Blower air leaves a floor robot through a grille in its side wall, and the noise comes with it. Fill the space behind the grille with something that all the air must pass.
- It stands upright on a ledge, with its inner face on a plane 154 mm from the robot's vertical axis. The ledge is 22.2 mm above the floor, the deck above it at 76 mm.
- The outer wall is round. Its inner radius is 167.9 mm at the ledge and 163.8 mm at a height of 74.5 mm.
- The grille's holes spread 42 mm to each side of the middle, between heights of 30 and 71 mm.
- Air is filtered, at low pressure, and may be warm.
- No gaps at the edges; soft contact with the walls is welcome.
- 50,000 a year.

Open-cell foam damps noise and lets air through, and it seals where it is pressed against a wall. A flat piece cut from sheet is enough, since the space behind a round wall is a flat-backed segment.

The sheet is 5 mm thick. It is 56 mm high for a gap of 53.8 mm, so ledge and deck squeeze it by about 2 mm. At 54 mm the squeeze would be 0.2 mm, less than the tolerance to which foam is cut. The wall leans in, so the piece narrows from 112 mm at the foot to 90 mm at the top. At the foot the wall's chord is about 108 mm, so the foam presses about 2 mm into the wall at each lower corner; a foot of 104 mm would leave a slit of some 2 mm there. Near the top the chord is about 78 mm. There the foam overlaps the wall by some 6 mm on each side, which takes less than 2 mm off its thickness and seals the upper corners.

The highest outer holes set the width of the top. With a foot of 104 mm and a top of 82 mm the piece would end 42 mm from the middle at their height, just as the holes do, and air could slip round its edge. As it is, the foam reaches some 4 mm past them. So it is pressed against ledge, deck and wall all round, and leaves no gap.

It covers all the grille's holes and, within its pressed edges, offers about 50 cm² to the air, which keeps the speed through the foam low. Corners have a 2 mm radius for the cutting rule.

The part in CadQuery (millimetres):

```python
"""Exhaust foam. A wall from ledge to deck behind the whole grille, for the air to pass through.

Drawn lying flat: y points up in the robot, and the foot on the ledge is at y = -27. The inner face is z = 0, and z points outward.
"""

import cadquery as cq

EXHAUST_FOAM = [(-56, -27), (56, -27), (45, 29), (-45, 29)]  # larger than its room, so that it is pressed against wall and deck
FOAM_T = 5

foam = (
    cq.Workplane("XY")
    .polyline(EXHAUST_FOAM)
    .close()
    .extrude(FOAM_T)
    .edges("|Z")
    .fillet(2)
)

result = foam
```
